- Users lift and shut the clear lid of a benchtop incubator by this part, with one hand.
- It sits on the lid's flat, sloping front, which is 6 mm acrylic, 550 mm wide. Its line runs level, 120 mm up the slope from the lid's lower edge.
- The lid has four 5.5 mm holes on that line, 186 and 201 mm to either side of the lid's centre. The inside of the lid can be reached during assembly.
- The pull is at most 30 N, at any point along the grip. The lid swings through 68°.
- Fingers need at least 25 mm between grip and lid, over a hand's width of 90 mm.
- It lives in room air and is cleaned with mild detergent.
- 400 a year are needed, with little money for tooling.

The lid's holes lie far apart, so one long bow can span them and be gripped anywhere near the middle. It is bent from solid 22.2 mm aluminium bar to a 520 mm radius, gentle enough for cold bending, and needs no mould.

The bar is sized for the hand. Taken as a beam on 387 mm supports, 30 N gives 30 × 387 / 4 / 1,078 = 2.7 MPa. At the middle the bow leaves 31 mm for fingers.

Both ends are milled off in one plane. That makes two flat feet about 48 mm long, which spread the pull over the acrylic and leave no gap beneath.

Each foot has two blind M4 threads, so the outside stays free of screw heads. M4 × 14 screws pass a 1 mm washer and the 6 mm lid and reach 7 mm into 8.2 mm of thread. The drilling is 9.7 mm deep and leaves about 3 mm of bar above the outer holes.

The model, in OpenSCAD:

```openscad
// Handle.

$fn = 96;

HANDLE_D = 22.225;
HANDLE_R = 520;
HANDLE_RISE = 42;
HANDLE_ARC = 25;
HANDLE_SCREW_X = [-201, -186, 186, 201];
HANDLE_THREAD = 8.2;
HANDLE_DRILL = 9.7;

// Cuts holes that reach depth to both sides of the XY plane.
module holes(points, d, depth) {
    for (p = points)
        translate(p)
            cylinder(d = d, h = 2 * depth, center = true);
}

module handle_bar() {
    translate([0, 0, HANDLE_RISE - HANDLE_R])
        rotate([90, 0, 0])
            rotate([0, 0, 90 - HANDLE_ARC])
                rotate_extrude(angle = 2 * HANDLE_ARC, $fn = 576)
                    translate([HANDLE_R, 0])
                        circle(d = HANDLE_D, $fn = 96);
}

difference() {
    handle_bar();

    // flat underside at z = 0
    translate([0, 0, -HANDLE_D])
        cube([2 * HANDLE_R, 2 * HANDLE_D, 2 * HANDLE_D], center = true);

    holes([for (x = HANDLE_SCREW_X) [x, 0, 0]], 4, HANDLE_THREAD);
    holes([for (x = HANDLE_SCREW_X) [x, 0, 0]], 3.3, HANDLE_DRILL);
}
```
